Each arm of a folding drone is an octagonal aluminium tube that enters the hub between two plates, and two of these parts, one above and one below, hold it there. Heights are from the tube's axis and lengths from the hub's centre. The tube is 30 mm wide and 36 high, with 16 mm flats at top and bottom, 14 mm flats at the sides and 2.5 mm corner radii; it starts at 85 mm. The plates lie 20 mm above and below and end at 144 mm.

M4 bolts cross the tube at 92 and 122 mm and carry the arm's 48 N·m into the plates. M3 bolts pass at 137 mm, 19.5 to each side, and 3 mm dowels stand at 96 mm, 20 to each side. The tube slides in from outside after the hub is closed, and spray must stay out. The ends of the hub's walls stand at 141 to 144 mm and reach in to 22.5 mm on each side of the tube's axis; neutral-cure silicone seals them. Yearly need: 6,000.

With 6,000 a year, one moulded half that serves above and below is the cheap answer. PA6-GF30 is stiff enough to back the plates. The half is parted on its joint face, so every feature draws straight.

It fills the height from 0.3 to 20 mm. The 0.6 mm slit between two halves lets the bolts squeeze the tube before the halves meet. The seat grips by roof and bevels, 0.04 mm tight. Its sides lean 4° clear, from 0.05 mm at their top to 0.5 mm at the joint. A tube more than 0.1 mm over its width still meets them, and the bevels sooner, so the bolts must then spring the walls apart to bring the roof down. Corner radii of 2 mm stay clear of the tube's 2.5 mm.

The mouth flares by 0.6 mm to let the tube slide in. A flange 50 mm wide and 2.5 thick covers the outer end and gives the hub's walls something to lap over. It does not keep spray out by itself: the 0.6 mm slit and the gaps beside the tube, up to 0.5 mm wide, lead into the hub. So once the tube is bolted, the fitter presses neutral-cure silicone, as used on the hub's walls, into the slit in the flange up to the walls' ends, and into the flared mouth all round the tube. Both can be reached from outside, 3 mm in from the plates' edge. The silicone cures for a day before the drone sprays, and whoever changes an arm cuts it out and seals afresh. Bosses of 7.6 mm carry the bolts and dowels at the sides, and the walls beside the tube are 2.2 mm.

The model, in build123d:

```python
"""Root clamp. Half of the saddle that holds an inner tube between the plates."""

import math
from build123d import *

DRAFT = 0.6  # degrees, on mouldings
SHUT_OFF = 4  # degrees, where one half of a mould closes on the other
SHUT_LEAN = math.tan(math.radians(SHUT_OFF))
M3_CLEAR = 3.4
M4_CLEAR = 4.5
HUB_GAP = 40
ROOT_IN, ROOT_OUT, ROOT_W, ROOT_WALL, ROOT_BOSS_D = 85, 141, 50, 2.2, 7.6
ROOT_BOLTS = ((137, 19.5), (137, -19.5))
ARM_BOLTS = ((122, 0), (92, 0))  # M4, loose in this part but in close holes in tube and plates: they pin the hollow tube to both plates, and their lock nuts are only snug
ROOT_DOWELS = ((96, 20), (96, -20))
ROOT_NIP, ROOT_LEAD_IN = 0.04, 0.6  # the bolts squeeze each half this far onto the tube
CLAMP_GAP = 0.3  # each half of a split clamp stops this short of the middle
OCT_W = 30
OCT_H = 36
OCT_TOP = 16
OCT_SIDE = 14
OCT_SEAT_CORNER = 2  # in the mouldings that hold the inner tube
CUT = Mode.SUBTRACT


def pin(d, a, b, draft=0.0):
    """A cylinder from a to b; with draft it narrows toward b."""
    way = Vector(b) - Vector(a)
    plane, less = Plane(a, z_dir=way), way.length * math.tan(math.radians(draft))
    return Solid.make_cone(d / 2, d / 2 - less, way.length, plane) if draft else Solid.make_cylinder(d / 2, way.length, plane)


def posts(d, points, z0, z1, draft=0.0, mode=Mode.ADD):
    add([pin(d, (x, y, z0), (x, y, z1), draft) for x, y in points], mode=mode)


def holes(d, points, z0, z1, draft=0.0):
    posts(d, points, z0, z1, draft, CUT)


def outline(points, plane=Plane.XY, corner=0.0):
    """A closed polygon as a sketch, with rounded corners."""
    points = list(points)
    if sum(a[0] * b[1] - b[0] * a[1] for a, b in zip(points, points[1:] + points[:1])) < 0:
        points.reverse()
    with BuildSketch(plane) as sketch:
        Polygon(*points, align=None)
        if corner:
            fillet(sketch.vertices(), corner)
    return sketch.sketch


def both_sides(points, across="x"):
    """Half an outline and its mirror image."""
    other = [(-x, y) if across == "x" else (x, -y) for x, y in reversed(points)]
    return list(points) + [p for p in other if p not in points]


def block(x0, x1, y0, y1, z0, z1, draft=0.0, corner=0.0, mode=Mode.ADD):
    """A box; with draft it narrows from z0 toward z1."""
    base = outline([(x0, y0), (x1, y0), (x1, y1), (x0, y1)], Plane.XY.offset(z0), corner).face()
    extrude(base if z1 > z0 else -base, abs(z1 - z0), taper=draft, mode=mode)


def root_seat():
    """The tube's seat: it grips by roof and bevels, its sides lean clear, and it flares at its mouth."""
    def section(x, grow):
        side = (OCT_SIDE + grow) / 2 - ROOT_NIP
        half = [(OCT_W / 2 + grow + side * SHUT_LEAN, 0), (OCT_W / 2 + grow, side), ((OCT_TOP + grow) / 2, OCT_H / 2 - ROOT_NIP + grow)]
        with BuildSketch(Plane.YZ.offset(x)) as arch:
            add(outline(both_sides(half)))
            fillet(arch.vertices().filter_by_position(Axis.Y, CLAMP_GAP, OCT_H), OCT_SEAT_CORNER)
        return arch.sketch.face()

    with BuildPart() as seat:
        loft([section(0, 0), section(ROOT_OUT - 1.3, 0), section(ROOT_OUT + 1.3, 2 * ROOT_LEAD_IN), section(2 * ROOT_OUT, 2 * ROOT_LEAD_IN)], ruled=True)
    return seat.part


top, w = HUB_GAP / 2, OCT_W / 2
with BuildPart() as clamp:
    shell = both_sides([(w + ROOT_WALL + OCT_SIDE / 2 * SHUT_LEAN, CLAMP_GAP), (w + ROOT_WALL, OCT_SIDE / 2 + 0.7), (OCT_TOP / 2 + 1.4, top)])
    extrude(outline(shell, Plane.YZ.offset(ROOT_IN)), ROOT_OUT - ROOT_IN)
    block(ROOT_IN, ROOT_OUT - 1, -ROOT_W, ROOT_W, CLAMP_GAP, top, DRAFT, mode=Mode.INTERSECT)
    block(ROOT_OUT - 2.5, ROOT_OUT, -ROOT_W / 2, ROOT_W / 2, CLAMP_GAP, top, DRAFT)  # silicone fills its slit and the mouth once the tube is bolted
    posts(ROOT_BOSS_D, ROOT_BOLTS + ROOT_DOWELS, CLAMP_GAP, top, DRAFT)
    add(root_seat(), mode=CUT)
    holes(M3_CLEAR + 0.2, ROOT_BOLTS + ROOT_DOWELS, top, 0, DRAFT)
    holes(M4_CLEAR + 0.2, ARM_BOLTS, top, 0, DRAFT)

result = clamp.part
```
